Between runs a gas chromatograph's oven cools itself by drawing in room air, and this part leads that air through the insulation behind the oven and keeps the draught off the fibre. It lies in a pocket 79 mm wide, 98 mm high and 12 mm deep, with 11 mm corner radii, cut in 25 mm fibre board and closed by the oven's sheet-metal back. Seen from the oven and measured from the pocket's lower left corner, air arrives at 46/23 mm through a sleeve with a 48×28 mm bore that ends at the pocket's floor, and leaves at 23/75 mm through a 38 mm hole in the oven's back; the part goes from 300 °C to a stream of room air, carries no load, and is needed 1,500 times a year.

Inlet and outlet are offset, so the air needs a flat channel between them. I fold a tray, 73 × 92 mm and 12 mm deep, that is open toward the oven. The oven's back closes it, and board and back hold it in place without fasteners.

It is 0.6 mm stainless steel 304, laser cut, which stands 300 °C without a coating.

The tray has 3 mm of room all round in the pocket. Even so, a square corner would lie 8 × √2 = 11.3 mm from the centre of the pocket's 11 mm radius and dig into the board. The side walls therefore stop 1.5 mm short of each corner.

Inside, the channel measures 71.8 × 11.4 = 820 mm², less than the outlet hole's 1,130 mm². A deeper tray would pass more air but take insulation from the 13 mm left behind it.

The opening in its floor matches the sleeve's bore, so the sleeve's end rests against the tray.

The part in OpenSCAD (millimetres):

```openscad
// Intake tray. Leads room air from the intake vent up to the oven fan's eye, where the pressure is lowest.
// Drawn where it sits in the instrument, z up: the pocket's lower left corner is at x = -1, z = 160, its open side at y = 204.

$fn = 96;

T = 1;
T_LINER = 0.6;
LINER_Y = [51, 204];
VENT_X = 45;
VENT_Z = 183;
VENT = [50, 30];
ROUTED = 3.5;
INTAKE_DEEP = 12;
TRAY_X = [2, 75];
TRAY_Z = [163, 255];

t = T_LINER;
left = TRAY_X[0];
right = TRAY_X[1];
low = TRAY_Z[0];
high = TRAY_Z[1];
back = LINER_Y[1] + INTAKE_DEEP;
eps = 0.01;


module rounded(wide, high, radius) {
    offset(r = radius)
        square([wide - 2 * radius, high - 2 * radius], center = true);
}

// A right-angle bend of radius t and its leg, facing +x and rising along z.
// The origin is the middle of the outer edge, as if it were sharp.
module flange(width, leg, t = T) {
    rotate([90, 0, 0])
        linear_extrude(width, center = true) {
            intersection() {
                translate([-2 * t, 2 * t])
                    difference() {
                        circle(2 * t);
                        circle(t);
                    }
                translate([-2 * t, 0])
                    square(2 * t);
            }
            translate([-t, 2 * t])
                square([t, leg - 2 * t]);
            // Laps into the back plate
            translate([-2 * t - eps, 0])
                square([eps, t]);
        }
}


// Drawn lying on its back: x across, y up the tray, z towards the front
translate([0, back, 0])
    rotate([90, 0, 0])
        difference() {
            union() {
                translate([left + 2 * t, low + 2 * t, 0])
                    cube([right - left - 4 * t, high - low - 4 * t, t]);

                for (side = [[left, 180], [right, 0]])
                    translate([side[0], (low + high) / 2, 0])
                        rotate([0, 0, side[1]])
                            flange(high - low - 3, INTAKE_DEEP, t);

                for (side = [[low, -90], [high, 90]])
                    translate([(left + right) / 2, side[0], 0])
                        rotate([0, 0, side[1]])
                            flange(right - left - 3, INTAKE_DEEP, t);
            }

            translate([VENT_X, VENT_Z, -eps])
                linear_extrude(t + 2 * eps)
                    rounded(VENT[0] - 2 * T, VENT[1] - 2 * T, ROUTED);
        }
```
